- Joins the hose plug to the grip of an air tool and houses a rotary throttle.
- Datum: the grip's face. Distances run outward along the air axis.
- Grip: G1/4 thread, 14.5 mm deep, whose first 2 mm are a 13.5 mm seal bore for an 11.2 × 1.5 O-ring.
- Throttle spool: 7.96 mm, crossing the air axis at 7.5 mm. Its two O-rings, 8.25 mm over the outside, lie 4 mm either side of that axis. Knob and retaining ring sit 8.1 mm from it, on opposite sides.
- Under the knob, 7.1 mm from the air axis, a 1.5 mm pin reaches 5.1 mm from the spool's axis. It needs stops 90 degrees apart.
- Hose plug: G1/4, 11 mm of thread, clamping a strainer 11.5 × 1.5 mm.
- Up to 6.9 bar; wet air; the hose tugs at it. The throttle opens to 13 mm².
- 4,000 a year.

Everything lies on one axis except the spool, so the block is turned from 16 mm hexagon bar. The flats serve the spanner, and two of them are the faces between knob and retaining ring, with 0.1 mm free at each.

I chose free-cutting steel, blackened. The hose pulls on a threaded port whose wall is only 1.2 mm at the collar, and steel threads stand repeated refitting of the plug.

The port is 12.5 mm deep: 11 for the plug's thread and 1.5 for the strainer. That leaves 1 mm of steel between its floor and the 8 mm spool hole, and 0.75 mm where the hole is widened under the knob. The airway is 5 mm, 19.6 mm², so the throttle and not the block limits the flow. It also passes between the spool's O-rings without touching them.

A curved slot in the face under the knob, 2 mm wide and 1.9 mm deep, stops the pin after a quarter turn. It cuts into the edge of the spool hole, so the hole is widened there to 8.5 mm and then tapers in. The O-rings pass the slot unsqueezed and are not nicked there. But the far one must also cross the airway, squeezed by 0.125 mm all round, and sharp edges across its path would cut it. So there the airway's edges in the spool hole are eased by 0.2 mm, at 30 degrees to the hole, by a small ball cutter put in through it. That leaves 0.8 mm of steel between the eased edge and the port's floor. The easing fades out towards the airway's two sides, where the edges run nearly along the ring's path. These stay sharp, though free of burrs, because the spool meters the air against them: 0.2 mm off them would nearly double the flow at the low stop. The O-rings go in greased.

CAD program (OpenSCAD, mm):

```openscad
// Regulator block.

$fn = 96;
eps = 0.01;

LEAD_IN = 0.25;
LEAD_IN_LENGTH = LEAD_IN / tan(30);
BLOCK_SEAL_ROOT = 11.2;
PIPE_THREAD_D = 13.16;
BLOCK_AF = 16;
BLOCK_HEX = 22;
BLOCK_LENGTH = 25;
BLOCK_COLLAR_D = 15.5;
SPOOL_AT = 7.5;
SPOOL_D = 8;
DIMPLE_D = 2.5;
DIMPLE_DEPTH = 0.1;
DIMPLE_AT = 17.25;
BLOCK_SPIGOT = 12;
AIRWAY_D = 5;
PORT_DEPTH = 12.5;
SPOOL_TURN = 90;
STOP_START = 45;
STOP_R = 4.5;
STOP_W = 2;
STOP_DEPTH = 1.9;
FILTER_AT = BLOCK_LENGTH - PORT_DEPTH;
SPIGOT_EDGE = 1;
COLLAR_EDGE = 0.3;
AIRWAY_EDGE = 0.2;
// From the crossing of airway and spool bore to the middle of each easing cut.
AIRWAY_EDGE_AT = (SPOOL_D / 2 + AIRWAY_EDGE) * cos(30) - AIRWAY_D / 2 * (1 - sin(30));
RELIEF_LENGTH = 2;
PORT_RELIEF_D = PIPE_THREAD_D + 0.2;

// A turned solid, from the [diameter, z] rows of its outline.
module turn(outline) {
    rows = concat([[0, outline[0][1]]], outline, [[0, outline[len(outline) - 1][1]]]);
    rotate_extrude()
        polygon([for (row = rows) [row[0] / 2, row[1]]]);
}

// A blind hole that ends in the drill's point.
module drill(d, depth) {
    rotate_extrude()
        polygon([[0, -eps], [d / 2, -eps], [d / 2, depth], [0, depth + 0.3 * d]]);
}

module hexagon(across_flats, start, end) {
    translate([0, 0, start])
        linear_extrude(end - start)
            circle(r = across_flats / 2 / cos(30), $fn = 6);
}

// A slot with round ends along an arc about the origin.
module slot_arc(r, start, turn, w) {
    end = start + turn;
    step = 3.75;
    polygon(concat(
        [for (i = [0 : 24]) let (a = start + turn * i / 24) (r + w / 2) * [cos(a), sin(a)]],
        [for (i = [1 : 47]) let (a = end + i * step) r * [cos(end), sin(end)] + w / 2 * [cos(a), sin(a)]],
        [for (i = [0 : 24]) let (a = end - turn * i / 24) (r - w / 2) * [cos(a), sin(a)]],
        [for (i = [1 : 47]) let (a = start + 180 + i * step) r * [cos(start), sin(start)] + w / 2 * [cos(a), sin(a)]]
    ));
}

module body() {
    intersection() {
        turn([
            [PIPE_THREAD_D - 2 * SPIGOT_EDGE, -BLOCK_SPIGOT],
            [PIPE_THREAD_D, -BLOCK_SPIGOT + SPIGOT_EDGE],
            [PIPE_THREAD_D, -RELIEF_LENGTH],
            [BLOCK_SEAL_ROOT, -RELIEF_LENGTH],
            [BLOCK_SEAL_ROOT, 0],
            [BLOCK_AF + 3, 0],
            [BLOCK_AF + 3, BLOCK_HEX],
            [BLOCK_COLLAR_D, BLOCK_HEX],
            [BLOCK_COLLAR_D, BLOCK_LENGTH - COLLAR_EDGE],
            [BLOCK_COLLAR_D - 2 * COLLAR_EDGE, BLOCK_LENGTH]
        ]);
        hexagon(BLOCK_AF, -BLOCK_SPIGOT - 1, BLOCK_LENGTH + 1);
    }
}

difference() {
    body();

    // airway
    translate([0, 0, -BLOCK_SPIGOT - 1])
        cylinder(d = AIRWAY_D, h = BLOCK_SPIGOT + BLOCK_LENGTH + 2);

    // port and its thread relief
    turn([
        [PORT_RELIEF_D, FILTER_AT],
        [PORT_RELIEF_D, FILTER_AT + RELIEF_LENGTH],
        [PIPE_THREAD_D, FILTER_AT + RELIEF_LENGTH],
        [PIPE_THREAD_D, BLOCK_LENGTH + eps]
    ]);

    // spool bore and stop slot, from the flat under the knob
    translate([0, BLOCK_AF / 2, SPOOL_AT])
        rotate([-90, 0, 0]) {
            // the O-rings pass the slot unsqueezed
            turn([
                [SPOOL_D, -BLOCK_AF - 1],
                [SPOOL_D, -STOP_DEPTH - LEAD_IN_LENGTH],
                [SPOOL_D + 2 * LEAD_IN, -STOP_DEPTH],
                [SPOOL_D + 2 * LEAD_IN, eps]
            ]);
            translate([0, 0, -STOP_DEPTH])
                linear_extrude(STOP_DEPTH + eps)
                    slot_arc(STOP_R, STOP_START, SPOOL_TURN, STOP_W);
        }

    // airway's edges in the spool bore, eased where the far O-ring crosses them;
    // the sides stay sharp, as the spool meters the air there
    translate([0, 0, SPOOL_AT])
        for (angle = [60, 120, 240, 300])
            rotate([angle, 0, 0])
                translate([0, AIRWAY_EDGE_AT, 0])
                    cylinder(d = AIRWAY_D, h = AIRWAY_D / 2, center = true);

    // dimple
    translate([0, 0, DIMPLE_AT])
        rotate([0, 0, 30])
            translate([-BLOCK_AF / 2, 0, 0])
                rotate([0, 90, 0])
                    drill(DIMPLE_D, DIMPLE_DEPTH);
}
```
